Users lift this lid to load samples into a spectrophotometer; closed, it keeps room light out, and open, it must stay up by itself. From the axis of its 4 mm hinge rod, the well it covers is 145 mm wide, reaches 182 mm forward and 10 mm back, and has its sill 23 mm below. A chamber wall 133 mm wide rises inside it to 4.8 mm above the axis along the sides, but only to about 3 mm below it at the back, right under the rod, and at the front, 160 mm ahead. The well's rear edge lies 10.4 mm behind and 7.3 mm above, and a shutter pin 80 mm ahead pushes up with 0.7 N, which the lid's weight must overcome. Drops of water or ethanol may fall on it, and 3,000 a year are needed.

A light-tight joint without a seal needs overlap, so the lid is a shell whose skirt reaches down outside the chamber wall. Black ABS, 2.5 mm thick, is moulded in one piece with the front curved down to the sill; two side pins in the mould form the 4.2 mm hinge holes.

At 143 mm wide it has 1 mm of room on each side. Near the hinge, where the back is open, a 1.6 mm rib hangs 5 mm below the axis as a light trap.

The lid weighs roughly 0.1 kg, about 90 mm ahead of the hinge. That gives some 90 N·mm against the shutter pin's 0.7 x 80 = 56 N·mm.

The top lies 8.5 mm above the axis and meets the well's rear edge after 103 degrees. The weight is then behind the hinge, so the lid rests there.

The model, in build123d:

```python
"""Lid. x is 0 on its midline, y runs back from its front edge and z up from the bench; the hinge axis is at y = 182, z = 131."""

from math import radians, sqrt, tan
from build123d import *

def slope(angle):
    return tan(radians(angle))


def aim(at, way, x_dir=None):
    """A place whose z points along way."""
    return Plane(origin=at, x_dir=x_dir, z_dir=way).location


CUT = Mode.SUBTRACT
RIGHT = Vector(1, 0, 0)
UP = Vector(0, 0, 1)
DRAFT = 0.75
EDGE_R = 4
WELL_Y = 192
SILL_Z = 108
LID_W, LID_Z, LID_R, SKIN = 143, 139.5, 50, 2.5
HINGE_Y = 182
HINGE_Z = 131
HINGE_D = 4
LID_TAIL = 7.8
LID_END = HINGE_Y + LID_TAIL
CHAMBER_W = 131


def block(x, y, length, width, z0, z1, draft=0.0, radius=0.0):
    """A block of this size at z0 that narrows by draft toward z1."""
    if draft < 0:
        more = abs(z1 - z0) * slope(-draft)
        return block(x, y, length + 2 * more, width + 2 * more, z1, z0, -draft, radius and radius + more)
    with BuildPart() as part:
        with BuildSketch(Plane((x, y, z0), RIGHT, UP * (z1 - z0))):
            if radius:
                RectangleRounded(length, width, radius)
            else:
                Rectangle(length, width)
        extrude(amount=abs(z1 - z0), taper=draft)
    return part.part


def outline(*corners):
    """A face through corners (u, v) or (u, v, radius)."""
    with BuildSketch() as sketch:
        with BuildLine():
            Polyline([c[:2] for c in corners], close=True)
        make_face()
        for u, v, radius in (c for c in corners if len(c) == 3):
            fillet(sketch.vertices().sort_by_distance((u, v, 0))[0], radius)
    return sketch.sketch


def prism(plane, width, *corners):
    """An outline on a plane, drawn out evenly to both sides."""
    with BuildPart() as part:
        with BuildSketch(plane):
            add(outline(*corners))
        extrude(amount=width / 2, both=True)
    return part.part


def lid_body(inset, width):
    """What lies under the lid's curved top, inset from its outside."""
    centre = Vector(sqrt(LID_R**2 - (SILL_Z - LID_Z + LID_R) ** 2), LID_Z - LID_R)
    with BuildPart() as part:
        with BuildSketch(Plane.YZ), Locations(centre):
            Circle(LID_R - inset)
            Rectangle(WELL_Y, 2 * (LID_R - inset), align=(Align.MIN, Align.CENTER))
        extrude(amount=width, both=True)
        add(block(0, 0, width, 2 * (LID_END - inset), SILL_Z, LID_Z + 1, DRAFT), mode=Mode.INTERSECT)
        sides = [e for e in part.edges() if abs(e.center().X) > width / 3 and e.center().Z > SILL_Z + 1 and e.center().Y < HINGE_Y]
        fillet([*sides, part.edges().sort_by_distance((0, LID_END, LID_Z))[0]], EDGE_R - inset)
    return part.part


LID_RIM = [(-50, SILL_Z), (50, SILL_Z), (HINGE_Y - 20, HINGE_Z - 6), (WELL_Y + 60, HINGE_Z - 6), (WELL_Y + 60, 0), (-50, 0)]


def lid_gap():
    """The open back of the lid, under its rounded tail."""
    return block(0, LID_END, LID_W - 2 * SKIN - 2, 4 * SKIN, HINGE_Z - 6, LID_Z - EDGE_R - 0.2, 3)


with BuildPart() as part:
    add(lid_body(0, LID_W))
    add(lid_body(SKIN, LID_W - 2 * SKIN), mode=CUT)
    add(prism(Plane.YZ, 2 * LID_W, *LID_RIM), mode=CUT)
    add(lid_gap(), mode=CUT)
    add(block(0, HINGE_Y - 6.5, CHAMBER_W - 5, 1.6, LID_Z - SKIN, HINGE_Z - 5, DRAFT))  # light trap
    with Locations(aim((0, HINGE_Y, HINGE_Z), RIGHT)):
        Cylinder(HINGE_D / 2 + 0.1, 2 * LID_W, mode=CUT)

result = part.part
```
